- Job: on a tilting vacuum gripper, hold the level cross tube from which two air cylinders hang, out from the upright post.
- Datum: the post's axis. The post is 60 mm square tube with a 4 mm wall and corners rounded to 6 mm outside; its near face is at 30 mm.
- The cross tube is also 60 mm square with a 4 mm wall and the same corners. Its axis is 121.2 mm from the datum, at right angles to the arm and at the arm's own height, so its near face is at 91.2 mm.
- Worst load: 7,040 N upward at the cross tube's axis from both cylinders, or 3,520 N from one alone, 133 mm to one side.
- The three pieces never need to come apart.
- Used indoors in a dusty hall. 40 a year.

The arm bridges 61.2 mm between two flat faces and must resist both bending and twist, which suits a closed section. I use 60 × 60 × 4 tube in S235, sawn square and welded all round at both ends. It matches its neighbours' width, so their side walls carry on the line of force. At each end, two of the arm's walls therefore stand over the neighbour's rounded corners, with a gap that grows from 0.3 mm at the inside of the wall to 6 mm at the outside. Those two seams are groove welds, filled flush; the other two are fillets on the flat.

At the post the bending is 7,040 × 0.091 = 640 N m. On a section modulus of 14.9 cm³ that is 43 MPa. One cylinder alone twists the arm by 3,520 × 0.133 = 468 N m, about 19 MPa of shear in the wall.

The welds shut both ends, and hot air trapped inside would blow through the last bead. An 8 mm hole in the middle of one wall vents it. That wall is fitted facing down, so that dust doesn't settle in it.

The model, in build123d:

```python
"""Hanger arm, along z from the post's near face, 30 mm from the post's axis; -x is its underside."""

from math import cos, radians
from build123d import *

NX = (-1, 0, 0)
PZ = (0, 0, 1)
CRANK, CRANK_RISE = 140, 30
CRANK_X = -CRANK * cos(radians(CRANK_RISE))
TUBE, TUBE_R = 60, 6
TUBE_WALL = 4
FACE = TUBE / 2
VENT_D = 8
ARM_L = -CRANK_X - TUBE


def at(origin, z=PZ, x=None):
    return Plane(origin, x_dir=x, z_dir=z).location


def tube_section(z=0):
    with BuildSketch(Plane.XY.offset(z)) as sketch:
        RectangleRounded(TUBE, TUBE, TUBE_R)
        RectangleRounded(TUBE - 2 * TUBE_WALL, TUBE - 2 * TUBE_WALL, TUBE_R - TUBE_WALL, mode=Mode.SUBTRACT)
    return sketch.sketch


ARM_HOLES = [((-FACE, 0, ARM_L / 2), NX, (VENT_D,))]
start = 0
end = ARM_L
holes = ARM_HOLES

with BuildPart() as part:
    extrude(tube_section(start), end - start)
    for place, way, size in holes:
        with Locations(at(place, way)):
            Hole(size[0] / 2, TUBE_WALL + 1)

result = part.part
```
